A round two-core cable, 3.8 mm in diameter, leaves a motor's cover lying along its surface, under a screwed-on plastic clamp. Your piece sits between cable and clamp. It has to hold the cable against a pull by hand, seal to IP40, and keep it from kinking on an edge.

Heights are from the cover's surface, lengths from the clamp's front face. The clamp's front wall is 1.5 mm thick. It has a slot open to the cover, 6 mm wide, with a round top centred at 4.2 mm. Behind the wall is a chamber 8.1 mm wide at its narrowest and 7.8 mm high. In front there is free room, up to 12 mm high. The clamp comes down from above, after this piece has been laid on the cover with its cable. Expect warmth and oil mist. 20,000 a year.

The clamp's screws can do the gripping if the piece is soft and slightly too tall. So it is NBR, pressed round a core pin.

The neck has the slot's shape, 6 mm wide with a round top, but its centre stands at 4.7 mm. The clamp's slot is centred 0.5 mm lower, so tightening the screws squeezes the neck onto the cable. The hole is 3.3 mm for a 3.8 mm cable and grips before that.

Behind the wall a collar, 7.8 mm wide, 7.7 mm high and 1.4 mm thick, fills most of the chamber's width and height and stops the piece from being pulled out. The neck is 1.6 mm long, 0.1 mm more than the wall.

In front, a round flange of 9.4 mm, 2 mm thick, just touches the cover. It covers the slot except for the two bottom corners, up to 1.1 mm high, which the neck fills. Its outer edge is rounded by 1.4 mm.

The model, in build123d:

```python
"""Cable bush. Its z runs along the cable from the clamp's front face; its x points down to the cover."""

from build123d import *

CLAMP_WALL = 1.5
CABLE_D = 3.8
CABLE_H = 4.7
BUSH_NECK = 6
SQUEEZE = 0.25  # a side, where rubber seats or grips
OUTWARD = (Align.MIN, Align.CENTER)


def arch(width, length):
    """A half circle about the origin with straight flanks that run along +x."""
    with BuildSketch() as shape:
        Circle(width / 2)
        Rectangle(length, width, align=OUTWARD)
    return shape.sketch


with BuildPart() as bush:
    with BuildSketch():
        Circle(CABLE_H)
    extrude(amount=-2)
    fillet(bush.edges().sort_by(Axis.Z)[0], 1.4)
    with BuildSketch():
        add(arch(BUSH_NECK, CABLE_H))
    extrude(amount=CLAMP_WALL + 0.1)
    with BuildSketch(Plane.XY.offset(CLAMP_WALL + 0.1)):  # collar behind the clamp's wall
        with Locations((CABLE_H, 0)):
            RectangleRounded(CABLE_H + BUSH_NECK / 2, 7.8, 0.5, align=(Align.MAX, Align.CENTER))
    extrude(amount=1.4)
    Hole(CABLE_D / 2 - SQUEEZE)

result = bush.part
```
